- Foot of a rack in which ten sliding weights keep ribbon loops tight.
- Datum: middle of its underside.
- Rests on two beams 40 mm wide, centred at ±260 mm. An M6 screw comes up through each beam and the bar into an upright, 35 x 20 mm, standing on the bar.
- Eleven 16 mm guide rods stand on it, 40 mm apart, the middle one at 0. They must not shift sideways.
- Ten optical sensors, M8 x 1 barrels 30 mm long, look up midway between the rods.
- Load: about 6 kg between the beams. A 0.33 kg weight may drop 219 mm if a ribbon breaks.
- Open workshop air. 20 a year.

This bar sets the spacing of rods and sensors, so both patterns are machined in one piece. I choose 6061-T6 flat bar, 35 x 15 mm, as wide as the uprights. It is sawn to 540 mm, which lets it bear 30 mm on each beam.

Eleven seats of 16.1 mm, 6 mm deep with a 0.5 mm lead-in, hold the rods' feet with 0.1 mm of play. The rods drop in without screws. The ten sensor holes go right through as M8 x 1, so each sensor can be set flush with the top and locked from below.

Load and own weight make some 65 N over 480 mm: 65 x 480 / 8 = 3.9 N m. Across the middle rod seat the section modulus is about 840 mm³, so the stress is 5 MPa. A falling weight brings 0.7 J, some 650 N and 90 MPa; the alloy yields at 275. Two plain 6.6 mm holes pass the M6 screws. The bar is anodised.

CAD program (FreeCAD, mm):

```python
"""Rack foot bar."""

import FreeCAD as App
import Part
from FreeCAD import Vector

CLEARANCE = {3: 3.4, 4: 4.5, 5: 5.5, 6: 6.6, 8: 9}
LEAD_IN = 0.5


def row(count, pitch, middle=0):
    return [middle + pitch * (k - (count - 1) / 2) for k in range(count)]


def both(half, middle=0):
    return middle - half, middle + half


PROFILE = 40
LINE_Y = 1150
RIBBON_PITCH = 40
RIBBONS = 10
RIBBONS_Y = row(RIBBONS, RIBBON_PITCH)
OUTRIGGERS_Y = both(260, LINE_Y)
CROSS_SPAN = OUTRIGGERS_Y[1] - OUTRIGGERS_Y[0] - PROFILE
RACK_W = 35
RACK_BAR_T = 15
RACK_POST_T = 20
RACK_ROD = 16
RACK_SEAT = 6
RACK_PLAY = 0.1
RACK_L = CROSS_SPAN + PROFILE + RACK_POST_T
RACK_RODS_Y = row(RIBBONS + 1, RIBBON_PITCH)
SENSOR_THREAD = 8
RACK_FOOT_SCREWS_Y = both(RACK_L / 2 - RACK_POST_T / 2)


def bore(d, depth, places):
    """A flat-bottomed hole that sinks from each place."""
    return [Part.makeCylinder(d / 2, depth, place - Vector(0, 0, depth)) for place in places]


def led_in(d, depth, places):
    """A seat that sinks from each place, with a lead-in at its mouth."""
    mouths = [Part.makeCone(d / 2, d / 2 + LEAD_IN, LEAD_IN, place - Vector(0, 0, LEAD_IN)) for place in places]
    return bore(d, depth, places) + mouths


def make_rack_foot_bar():
    bar = Part.makeBox(RACK_W, RACK_L, RACK_BAR_T, Vector(-RACK_W / 2, -RACK_L / 2, 0))
    holes = led_in(RACK_ROD + RACK_PLAY, RACK_SEAT, [Vector(0, y, RACK_BAR_T) for y in RACK_RODS_Y])
    holes += bore(SENSOR_THREAD, RACK_BAR_T, [Vector(0, y, RACK_BAR_T) for y in RIBBONS_Y])  # M8 x 1 for the loop sensors
    holes += bore(CLEARANCE[6], RACK_BAR_T, [Vector(0, y, RACK_BAR_T) for y in RACK_FOOT_SCREWS_Y])
    return bar.cut(holes).removeSplitter()


result = make_rack_foot_bar()
Part.show(result)
```
